A sampling needle slides through a slender carrier full of O-rings. At each end of the carrier a nut like this closes the stack.

- Carrier: M5 × 0.5 thread, 5 mm deep from each end face; the lower face is 7 mm across. Beyond the thread lies a plastic guide ring 1.5 mm thick, which must be kept in place but not squeezed.
- Needle: 1.5 mm, guided by that ring; it mustn't touch the nut.
- For service the carrier is drawn upwards out of its housing with both nuts in; the lower one passes an 8 mm bore.
- Below the lower end face, vial caps pass at a distance of 3.5 mm. Leave them 1 mm at least.
- When the needle draws back it drags the vial up against the lower nut, with up to 30 N.
- Up to 210 °C, solvent vapours.
- Two per instrument, 600 a year.

The guide ring must be held without pressure, so the nut seats on its own head, and its shank ends short of the ring, however hard the nut is tightened. A shank of 5 mm, the depth of the thread, would leave the ring no room: it is of PTFE, grows about 0.04 mm thicker at 210 °C, and would then be squeezed after all. So the shank is 4.8 mm long; the 0.2 mm gap takes up the growth and the tolerances, 0.19 mm together, and still keeps the ring in place. For this the shank is held to ±0.05 mm, and the same is asked of the designers of the ring and the carrier, for the ring's thickness and the depth of its seat.

The head is a hexagon 7 mm across flats. Its corners would measure 8.1 mm and catch in the service bore, so the blank is turned to 7.8 mm first and the corners stay rounded. At 1.5 mm thick, it leaves 2 mm over the passing caps. The lower head also serves as the stop that strips the vial off the needle.

A 2 mm bore leaves the needle 0.25 mm all round. Under the head, 1.5 mm of the shank is relieved to 4.3 mm, so that the fine thread runs out before the seat and the head closes flat.

It is turned from free-cutting stainless steel, which suits a small threaded part and stands the heat and vapours.

CAD program (CadQuery, mm):

```python
"""Seal nut."""

import math

import cadquery as cq

GLAND_THREAD, GLAND_L, GLAND_HEX = (5, 0.5), 5, (7, 1.5)


def half_section(outside, inside):
    """The sketch of a turned piece, from its outside and its bore, each as (diameter, z) rising."""
    points = [(d / 2, z) for d, z in outside + inside[::-1]]
    return cq.Workplane("XZ").polyline(points).close()


GLAND_D, GLAND_CORE, GLAND_RELIEF = GLAND_THREAD[0], GLAND_THREAD[0] - GLAND_THREAD[1], 1.5
SHANK_L = GLAND_L - 0.2  # +-0.05; leaves the guide ring room to grow when hot
SEAL_NUT = ([(7.8, -GLAND_HEX[1]), (7.8, 0), (GLAND_CORE - 0.2, 0), (GLAND_CORE - 0.2, GLAND_RELIEF), (GLAND_D, GLAND_RELIEF), (GLAND_D, GLAND_L - 1), (GLAND_CORE - 0.2, GLAND_L - 0.65), (GLAND_CORE - 0.2, SHANK_L)],
            [(2, -GLAND_HEX[1]), (2, SHANK_L)])


def spanner_flats(across, z0, z1):
    return (
        cq.Workplane("XY", origin=(0, 0, z0))
        .circle(across)
        .polygon(6, across / math.cos(math.pi / 6))
        .extrude(z1 - z0)
    )


nut = half_section(*SEAL_NUT).revolve(360, (0, 0, 0), (0, 1, 0))
nut = nut.cut(spanner_flats(GLAND_HEX[0], -GLAND_HEX[1], 0))

result = nut
```
